A wall rack's swinging gate is carried by arms that reach 640 mm out from the wall, and this one serves as the lower right and, turned over, the upper left arm: 3,000 a year, indoors. Measured from the tip (y), the outer side face (x, inward) and the underside (z), it is welded at the back into an upright whose side flange covers y 587 to 640 and whose wall flange starts at y 636; a tube 25 wide and 50 high is welded inside its corner from y 120 back, and a cross-member bolts to it with M6 at y 9, z 16 and y 58, z 43 from the side, and at x 55, y 27 and 52 from below. The gate's underside passes at z 57.2 and its corner sweeps back to y 81, while its pivot, at x 16, y 40, puts 760 N down and 300 N sideways on the arm.

The arm is a cantilever that also has to give two faces for bolts and a corner for the tube, so I make it an angle: 4 mm S355, laser cut, with one bend and legs of 63.5. Where the upright takes over, 760 N × 547 mm is 416 N·m. With the tube the section modulus is about 6,700 mm³, so plain bending is 62 MPa. The 300 N sideways makes 164 N·m on the same lever; that way the modulus is about 4,700 mm³, which adds up to 35 MPa, so 97 MPa at most. S355 leaves room for twist and weld ends, which these sums omit.

Under the gate the side leg drops to 52.2, which leaves 5 mm of air. It stays low to y 86, past the sweep of the gate's corner, and is back at full height by y 112, before the tube begins. The tip tapers down to 18. The four holes are 6.6 for M6 and lie clear of the bend. The length is 632.1, so the end stops 4 short of the wall flange, clear of the upright's inside bend.

The model, in CadQuery:

```python
"""Arm right. Lower right and upper left arm; origin at the tip's outer corner."""

from math import radians, tan
import cadquery as cq

DEPTH = 640.1
HEIGHT = 914.4
T = 4
GATE_H, GAP = 800, 5
ARM, NOSE, SLOPE, STEP = 63.5, 18, 51, (86, 112)
M6_CLEAR = 6.6
FLAT = (HEIGHT - GATE_H) / 2 - GAP
CREST = (FLAT - NOSE) / tan(radians(SLOPE))
ARM_L = DEPTH - 2 * T
SIDE_BOLTS = [(9, 16), (58, 43)]
FLANGE_BOLTS, BOLT_INSET = (27, 52), 55

# Bent sheet: inner bend radius T, outer 2 * T
arm = (
    cq.Workplane("XZ")
    .polyline([(-ARM, 0), (0, 0), (0, ARM), (-T, ARM), (-T, T), (-ARM, T)])
    .close()
    .extrude(-ARM_L)
    .edges(cq.selectors.NearestToPointSelector((-T, ARM_L / 2, T)))
    .fillet(T)
    .edges(cq.selectors.NearestToPointSelector((0, ARM_L / 2, 0)))
    .fillet(2 * T)
)

# Side outline and bolt holes
side_cut = (
    cq.Workplane("YZ")
    .polyline([(0, NOSE), (CREST, FLAT), (STEP[0], FLAT), (STEP[1], ARM), (0, ARM)])
    .close()
    .pushPoints(SIDE_BOLTS)
    .circle(M6_CLEAR / 2)
    .extrude(-T)
)

# Flange bolt holes
flange_holes = (
    cq.Workplane("XY")
    .pushPoints([(-BOLT_INSET, y) for y in FLANGE_BOLTS])
    .circle(M6_CLEAR / 2)
    .extrude(T)
)

result = arm.cut(side_cut).cut(flange_holes)
```
